- A plank is dragged sideways off a roller conveyor on to three of these. It must end level and square against a stop, ready to be lifted.
- Datum: the point where the plank's lower edge meets the stop; x towards the conveyor, z up.
- Planks: 210 to 320 mm wide, 50 mm deep. Lifting heads overhang the plank's edges at its top.
- Roller tops: z = −5. Conveyor frame: top at z = −18, from x = 310 to 350. It carries the part's end and is the height reference. Beyond it the part may reach 30 mm between two rollers.
- Carrier: a vertical face, z = −135 to −100, from x = −595 to 295.
- Load: 650 N down, 750 N against the stop.
- Sliding zinc, oil. 36 a year.

Ramp, rest, stop and bracket all lie in one plane, so a single laser-cut plate of 8 mm S235 does the whole job, and the cutting program holds their heights to each other.

The top is level for 330 mm, enough for the widest plank. It then slopes down 11 mm over 40 mm, to 6 mm below the roller tops, so that a plank runs up without catching. The stop is 38 mm high, which stays 12 mm below the plank's top and clear of the heads.

A post 80 mm wide laps the carrier's face. From it a 40 mm deep arm reaches to the conveyor, where a thinner nose lies on the frame. Even without that support, 650 N at 260 mm from the arm's root gives 79 MPa. A 30 mm bevel eases the corner between them. Edges are dressed and painted.

The model, in FreeCAD:

```python
"""Plank skid, drawn flat: the origin is the brief's datum and x runs towards the conveyor, but y is the brief's z (up), and the thickness lies evenly about z = 0."""

import FreeCAD as App
import Part
from FreeCAD import Vector

ROLLER_D = 76
ROLLER_Z = 745
FRAME_TOP = 770
PULL = 550
SHUTTLE_X = -810
SHUTTLE_H = 84
BARREL_L = PULL + 340
BARREL_X = SHUTTLE_X - PULL / 2
BED_L = BARREL_L
BED_H = 35
BED_TOP = FRAME_TOP + 2 - SHUTTLE_H
SKID_T, SKID_TOP, SKID_RAMP, SKID_STOP_X, SKID_STOP, SKID_NOSE_X = 8, ROLLER_Z + ROLLER_D / 2 + 5, (40, 11), -935, (40, 38), -565
SKID_POST, SKID_ARM, SKID_KNEE = 80, 40, 30
EDGE_BREAK = 0.3  # on the edges round both faces, dressed with a flap disc


def face_edges(part):
    """The edges round both faces of a plate, or both ends of a sawn length."""
    return [e for f in part.Faces if abs(f.normalAt(0, 0).z) > 0.999 for e in f.Edges]


heel, nose, low, frame = BARREL_X + BED_L / 2 - SKID_STOP_X, SKID_NOSE_X - SKID_STOP_X, BED_TOP - BED_H - SKID_TOP, FRAME_TOP - SKID_TOP
back, post = -SKID_STOP[0], SKID_POST - SKID_STOP[0]
points = [(0, 0), (0, SKID_STOP[1]), (back, SKID_STOP[1]), (back, low), (post, low), (post, -SKID_ARM - SKID_KNEE), (post + SKID_KNEE, -SKID_ARM), (heel, -SKID_ARM),
          (heel, frame), (nose, frame), (nose, -SKID_RAMP[1]), (nose - SKID_RAMP[0], 0)]
outline = Part.makePolygon([Vector(x, y, -SKID_T / 2) for x, y in points + points[:1]])
part = Part.Face(outline).extrude(Vector(0, 0, SKID_T))
part = part.makeChamfer(EDGE_BREAK, face_edges(part))

result = part
Part.show(result)
```
